- Carries the aperture stop and the small rear glass of a lens as one unit. It is moved along the axis to set focus, once, and then locked.
- Datum: z = 0 at the unit's front end; the lens body ends at z = 33.
- Lens body: guide bore 15 mm, M16 x 0.5 female thread from z = 27.5 to 33, and an M2 lock screw at z = 3 that may raise a burr.
- Contents, loaded from the rear: stop disc 11.8 mm across with its front face at z = 1.1, spacer, doublet, second spacer and singlet 12 mm across, then a ring with an M13 x 0.5 male thread from z = 28.4 to 32.1.
- Light through the stop: 3.3 mm across.
- Focus travel: at least 0.5 mm each way, turned by spanner from the rear.
- Dry; no outside load. Quantity 1,000 a year.

Focus must move the glass without tilting it, so the cell is guided over its length by a 14.94 mm outside in the 15 mm bore, and only the last 4.5 mm is threaded. One turn moves it 0.5 mm.

The glass bore is 12.04 mm, which gives 0.04 mm of play. It ends at a step at z = 1.1, where an 8 mm opening leaves a shoulder for the stop disc. Guide, bore and both threads are turned in one chucking, so that they share an axis.

A neck of 14.4 mm diameter, from z = 1.3 to 4.8, takes the lock screw. Its burr stays below the guide, and the neck allows 0.7 mm of travel each way.

The thinnest wall, 0.8 mm, is at the relief of the inner thread. It carries only the clamping force. Two notches in the rear face take the spanner. The material is aluminium 6061-T6, black anodised against reflections.

The part in FreeCAD (millimetres):

```python
"""Rear cell."""

import FreeCAD as App
import Part
from FreeCAD import Vector


class Thread:
    def __init__(self, d, pitch, start, end, male):
        self.d, self.pitch, self.start, self.end, self.male = d, pitch, start, end, male


class Groove:  # diameters, and its two walls along the axis
    def __init__(self, floor, mouth, start, end):
        self.floor, self.mouth, self.start, self.end = floor, mouth, start, end


TUBE_D = 23
TUBE_L = 58.5
COLLAR_L = 13
EDGE, LEAD = 0.2, 0.3  # broken edges, lead-in chamfers
REAR_D = 12
STOP_X = 105.1
PLAY, FIT = 0.04, 0.06  # of glass, and of metal pilots before anodising, in their bores
NOTCH_W, NOTCH_DEPTH = 1.5, 0.8  # for a lens spanner
CELL_GUIDE = 15
ROLL_L = COLLAR_L
TUBE_END = TUBE_L + ROLL_L
TUBE_CELL_THREAD = Thread(16, 0.5, 66, TUBE_END, False)  # the lens body's, placed from that body's own datum; the cell takes only its diameter and pitch
CELL_X, CELL_L, CELL_MOUTH = 104, 33, 8
REAR_BORE = REAR_D + PLAY
CELL_NECK = Groove(14.4, CELL_GUIDE - FIT, 1.3, 4.8)  # takes the lock screw's burr
CELL_MALE_THREAD = Thread(TUBE_CELL_THREAD.d, TUBE_CELL_THREAD.pitch, 28.5, CELL_L, True)
CELL_RELIEF = Groove(13.3, REAR_BORE, 27.3, 28.3)
CELL_FEMALE_THREAD = Thread(13, 0.5, CELL_RELIEF.end, CELL_L, False)
CELL_OUTSIDE = [
    (CELL_GUIDE - FIT - 2 * LEAD, 0), (CELL_GUIDE - FIT, LEAD), (CELL_GUIDE - FIT, CELL_MALE_THREAD.start - 0.5),
    (CELL_MALE_THREAD.d, CELL_MALE_THREAD.start), (CELL_MALE_THREAD.d, CELL_L - 0.4), (CELL_MALE_THREAD.d - 0.8, CELL_L)]
CELL_INSIDE = [
    (CELL_MOUTH, 0), (CELL_MOUTH, STOP_X - CELL_X), (REAR_BORE, STOP_X - CELL_X), (REAR_BORE, CELL_RELIEF.start - EDGE),
    (REAR_BORE + 2 * EDGE, CELL_RELIEF.start), (CELL_FEMALE_THREAD.d, CELL_RELIEF.start), (CELL_FEMALE_THREAD.d, CELL_L)]


def half_section(outside, inside):
    """Half of a turned piece, from (diameter, z) points that run from front to rear."""
    points = [Vector(d / 2, 0, z) for d, z in outside + inside[::-1]]
    return Part.Face(Part.makePolygon(points + points[:1]))


def groove_section(groove):
    """A groove's section."""
    return half_section([(groove.mouth, groove.start), (groove.mouth, groove.end)],
                        [(groove.floor, groove.start), (groove.floor, groove.end)])


cell = half_section(CELL_OUTSIDE, CELL_INSIDE).revolve(Vector(0, 0, 0), Vector(0, 0, 1), 360)
for groove in (CELL_NECK, CELL_RELIEF):
    cell = cell.cut(groove_section(groove).revolve(Vector(0, 0, 0), Vector(0, 0, 1), 360))
notch = Part.makeBox(NOTCH_W, TUBE_D, NOTCH_DEPTH, Vector(-NOTCH_W / 2, -TUBE_D / 2, CELL_L - NOTCH_DEPTH))
cell = cell.cut(notch).removeSplitter()

result = cell
Part.show(result)
```
